We buy a complete pneumatic wheel whose nylon rim has only a plain 20 mm bore. This part fits it to our keyed axle.

Measure from the axle's shoulder, which is 19.9 mm across. The stub is 12 mm in diameter and 21 mm long, with a 4 mm key from 2.5 to 18.5 mm that stands 1.5 mm above it. The rim's bore runs from 2 to 23.9 mm; its boss is 31 mm across. Outboard, the bore opens into a 24.6 mm recess, where a 24 mm steel disc and an M5 bolt into the axle pull everything against the shoulder.

Peak torque is 6.4 N m, and a landing puts 2600 N on the wheel. The wheel's ribs are taller on its outer side, so nobody should be able to mount it back to front. 400 a year, used in mud and rain.

Nylon would creep under a key and under a tight bolt, so metal has to take both. I turn a 6061 sleeve, 20.08 mm over its knurl, and press it into the rim. The knurl spreads the torque round the whole bore.

A 26 x 2 mm flange stops the rim on the inboard side, and the disc holds it outboard. The sleeve ends at 24 mm, 0.1 mm proud of the rim, so the bolt clamps metal on metal.

The keyway is broached right through, 1.8 mm deep, which leaves 2 mm of wall above its corners. The key's ends are round, so 12 mm of its length bears, 1.5 mm high: at 6.4 N m it presses the keyway's flank with about 59 MPa.

The last 2 mm of the bore narrow to 10 mm. The 12 mm stub stops 1 mm short of that land. Turned round, the wheel won't go on at all.

The part in CadQuery (millimetres):

```python
"""Hub. Fits the stock wheel to the keyed axle; the rim lies between its flange and the retainer.

z runs outward from the middle of the tyre; the axle's shoulder is at z = -13.
"""

import cadquery as cq

TRACK = 450
HULL_W = 320
STUB_D = 12
STUB_ZS = (52, 73)
WHEEL_KEY = (4, 16)  # DIN 6885
KEY_DEPTHS = (2.5, 1.8)  # in the axle and in the hub
CHAMFER = 0.5
EDGE = 0.3
WHEEL_Z = (TRACK - HULL_W) / 2
RIM_BORE = 20  # the stock wheel's plain bore
HUB_D = RIM_BORE + 0.08  # knurled, and pressed in
HUB_L = 24
HUB_Z = STUB_ZS[0] - WHEEL_Z
HUB_FLANGE = (26, 2)
HUB_LAND = (10, 2)  # too small for the axle, so that the wheel goes on one way only


def turned(*points):
    """Half a section, (radius, z), to revolve about z."""
    return cq.Workplane("XZ").polyline(points).close()


def hub_profiles():
    """Outside of the hub from its outer end, and its inside from the flange."""
    z0, z1, sleeve, flange, seat, land = HUB_Z, HUB_Z + HUB_L, HUB_D / 2, HUB_FLANGE[0] / 2, STUB_D / 2, HUB_LAND[0] / 2
    outside = [(sleeve - EDGE, z1), (sleeve, z1 - 1), (sleeve, z0 + HUB_FLANGE[1]), (flange, z0 + HUB_FLANGE[1]), (flange, z0)]
    inside = [(seat + CHAMFER, z0), (seat, z0 + CHAMFER), (seat, z1 - HUB_LAND[1]), (land, z1 - HUB_LAND[1]), (land, z1)]
    return outside, inside


outside, inside = hub_profiles()
hub = turned(*outside, *inside).revolve(360, (0, 0, 0), (0, 1, 0))
keyway = cq.Workplane("XY", origin=(0, 0, HUB_Z)).box(
    STUB_D / 2 + KEY_DEPTHS[1], WHEEL_KEY[0], HUB_L, centered=(False, True, False)
)

result = hub.cut(keyway)
```
